Two metal blocks stand on a round plate, on either side of a prosthetic hand's wrist coupling. This part ties them together across the gap, and the same part does so on the opposite side: 200 a year.
- Datum: the plate's top and the middle of the gap, seen square to the blocks' end faces.
- The end faces lie in one plane and begin 9 mm either side of the middle; from 9.2 mm above the plate they begin at 14.6 mm.
- Each has two M2 threads, 3.9 mm deep: 17.3 mm out and 11 mm up, and 11.6 mm out and 3.2 mm up.
- The coupling's round body stays 1.5 mm behind that plane.
- The hand's underside turns 14.5 mm above the plate.
- The wrist's lock can push one block with 125 N, square to the end faces. The block's own two M3 bolts share this.
- A glove slides over the outside.

Four threads in one plane and a flat gap between them call for a flat bar. It is milled from 6061 aluminium, 3 mm thick, then tumbled and anodised.

The outline follows the screws. Each sits in a lobe of 3.1 mm radius, which leaves 1 mm of metal round its 4.2 mm head seat. The lobes end 0.1 mm above the plate and 0.4 mm below the turning hand. Between them the bar narrows to 5.4 mm at the middle, under a hollow curve of 35 mm radius.

The head seats leave 1.8 mm of metal under the M2 pan heads, so an M2 x 5 screw has 3.2 mm of thread in the block. The heads stand 0.4 mm proud.

The outer edge is rounded by 1 mm for the glove. A shallow groove, 1.6 mm wide and 0.4 mm deep, runs along the face.

The model, in FreeCAD:

```python
"""Wrist strap. z = 0 lies 21 mm above the plate's top; y = 0 is the plane of the blocks' end faces, and the strap's outer face is at y = -3."""

import math
import FreeCAD as App
import Part
from FreeCAD import Vector

STRAP_SCREWS, STRAP_T, STRAP_LOBE, STRAP_SEAT = [(17.3, -10), (11.6, -17.8)], 3, 3.1, 1.8
CREASE_Z, CREASE_HALF, CREASE_R, CREASE_DEPTH = -13.5, 13, 0.8, 0.4
Y = Vector(0, 1, 0)


def belt(wheels, y):
    """The face at y inside a belt laid counter-clockwise round wheels (x, z, r); a negative r presses it in."""
    runs = []
    for (xa, za, ra), (xb, zb, rb) in zip(wheels, wheels[1:] + wheels[:1]):
        length = math.hypot(xb - xa, zb - za)
        angle = math.atan2(zb - za, xb - xa) - math.asin((rb - ra) / length)
        way = Vector(math.cos(angle), 0, math.sin(angle))
        out = Vector(way.z, 0, -way.x)
        runs.append((Vector(xa, y, za) + out * ra, Vector(xb, y, zb) + out * rb, way))
    edges = []
    for (start, end, way), following, (x, z, r) in zip(runs, runs[1:] + runs[:1], wheels[1:] + wheels[:1]):
        edges.append(Part.LineSegment(start, end).toShape())
        outward = (way - following[2]).normalize()
        middle = Vector(x, y, z) + outward * abs(r)
        edges.append(Part.Arc(end, middle, following[0]).toShape())
    return Part.Face(Part.Wire(edges))


def slot(a, b, r, y):
    return belt([(*a, r), (*b, r)], y)


(x1, z1), (x2, z2) = STRAP_SCREWS
right = [(x2 - STRAP_LOBE - 1.6, z2 - 0.2, -1.6), (x2, z2, STRAP_LOBE), (x1 + 1, z1 - 6.2, -3), (x1, z1, STRAP_LOBE)]
strap = belt([*right, (0, z1 + 34, -35), *((-x, z, r) for x, z, r in right[::-1])], -STRAP_T).extrude(Y * STRAP_T)
rim = [e for e in strap.Edges if abs(e.CenterOfMass.y + STRAP_T) < 1e-4]
strap = strap.makeFillet(1, rim)
crease = slot((-CREASE_HALF, CREASE_Z), (CREASE_HALF, CREASE_Z), CREASE_R, -STRAP_T)
strap = strap.cut(crease.extrude(Y * CREASE_DEPTH))

for x, z in STRAP_SCREWS:
    for side in (-1, 1):
        for d, y, depth in ((4.2, STRAP_T, STRAP_T - STRAP_SEAT), (2.2, STRAP_SEAT, STRAP_SEAT)):
            strap = strap.cut(Part.makeCylinder(d / 2, depth, Vector(side * x, -y, z), Y))

result = strap
Part.show(result)
```
